On a pipe crawler a coiled cable, 5.5 mm thick, rises from a low front deck to a moving camera carrier. Behind it stands the edge of the higher roof, and the cable would chafe there. This part keeps it off.

Datum: the middle of the roof's front edge; x runs back.

- Roof: flat, 46 mm to each side.
- Fixing points: two M4 screws at x = 21 mm, 28 mm to each side. They also hold machinery under the roof.
- Lift links swing past on both sides, their inner faces 51.2 mm out.
- Load: the cable's own pull and rubbing, in sewage and grit.
- 200 a year.

The cable should meet a smooth bar before it meets the edge. A flat piece is enough, so it is laser-cut from 4 mm 304 sheet with no bends. That leaves square edges. Tumbling alone rounds them by a few tenths of a millimetre at most, and a cable pulled across them would still chafe. So a corner-rounding cutter goes round the whole outline, above and below, and gives it a radius of 1.5 mm, which leaves 1 mm of flat between. Tumbling then takes off the cutter's marks.

The bar is 5 mm wide and bowed forward. Its front stands 9.5 mm ahead of the roof's edge in the middle and about 4.5 mm at the ends. It reaches 49.5 mm to each side, past the roof's corners, and still clears the links by 1.7 mm.

Two struts, 4.5 mm wide, run back to 11 mm eyes round the existing screws, so the roof needs no more holes. The eyes keep a flat 8 mm across, enough for the screws' 7 mm heads. The inner corners are rounded by 3 mm, so that a cutter up to 6 mm thick at its tip can follow them. Stainless suits a part whose surface is always being rubbed: there is no coating to wear through.

The model, in CadQuery:

```python
"""Cable guard. Keeps the coiled cable off the roof's front edge, which lies at x = -55 here; z = 0 is the top of the roof."""

import math

import cadquery as cq

CLEARANCE = {1.6: 1.8, 2: 2.4, 2.5: 2.9, 3: 3.4, 4: 4.5, 5: 5.5, 6: 6.6, 8: 9}
GUARD_T, GUARD_BAR, GUARD_X, GUARD_Y, GUARD_BOW = 4, 5, -57, 47, 5
GUARD_ROUND, GUARD_CORNER = 1.5, 3  # radius of the edges, for the cable's sake, and of the inner corners, for the rounding cutter
ROOF_SCREW_X, ROOF_SCREW_Y = -34, 28

ROOF_SCREWS = [(ROOF_SCREW_X, s * ROOF_SCREW_Y) for s in (-1, 1)]

# the bowed bar, with round ends
half = GUARD_BAR / 2
bow_radius = (GUARD_Y**2 + GUARD_BOW**2) / (2 * GUARD_BOW)
ux, uy = (GUARD_BOW - bow_radius) / bow_radius, GUARD_Y / bow_radius  # from the bow's centre to its +Y end
outer = (GUARD_X + half * ux, GUARD_Y + half * uy)
inner = (GUARD_X - half * ux, GUARD_Y - half * uy)
tip = (GUARD_X + half * uy, GUARD_Y - half * ux)
bar = (
    cq.Workplane("XY")
    .moveTo(outer[0], -outer[1])
    .threePointArc((GUARD_X - GUARD_BOW - half, 0), outer)
    .threePointArc(tip, inner)
    .threePointArc((GUARD_X - GUARD_BOW + half, 0), (inner[0], -inner[1]))
    .threePointArc((tip[0], -tip[1]), (outer[0], -outer[1]))
    .close()
    .extrude(GUARD_T)
)

# an arm from the screw's pad to the bar
dx, dy = GUARD_X - 2 - ROOF_SCREW_X, ROOF_SCREW_Y * 0.3
reach = math.hypot(dx, dy)
arm_plane = cq.Plane(origin=(ROOF_SCREW_X, ROOF_SCREW_Y, 0), xDir=(dx, dy, 0), normal=(0, 0, 1))
arm = (
    cq.Workplane(arm_plane)
    .circle(5.5)
    .extrude(GUARD_T)
    .center(reach / 2, 0)
    .slot2D(reach + GUARD_BAR - 0.5, GUARD_BAR - 0.5)
    .extrude(GUARD_T)
)

guard = bar.union(arm).union(arm.mirror("XZ"))
# inner corners, where the arms meet the bar and the pads
guard = (
    guard.edges("|Z")
    .edges(cq.selectors.BoxSelector((GUARD_X - 1, -42, -1), (ROOF_SCREW_X - 2, 42, GUARD_T + 1)))
    .fillet(GUARD_CORNER)
)
guard = guard.faces("|Z").edges().fillet(GUARD_ROUND)
guard = guard.cut(
    cq.Workplane("XY").pushPoints(ROOF_SCREWS).circle(CLEARANCE[4] / 2).extrude(GUARD_T)
)

result = guard
```
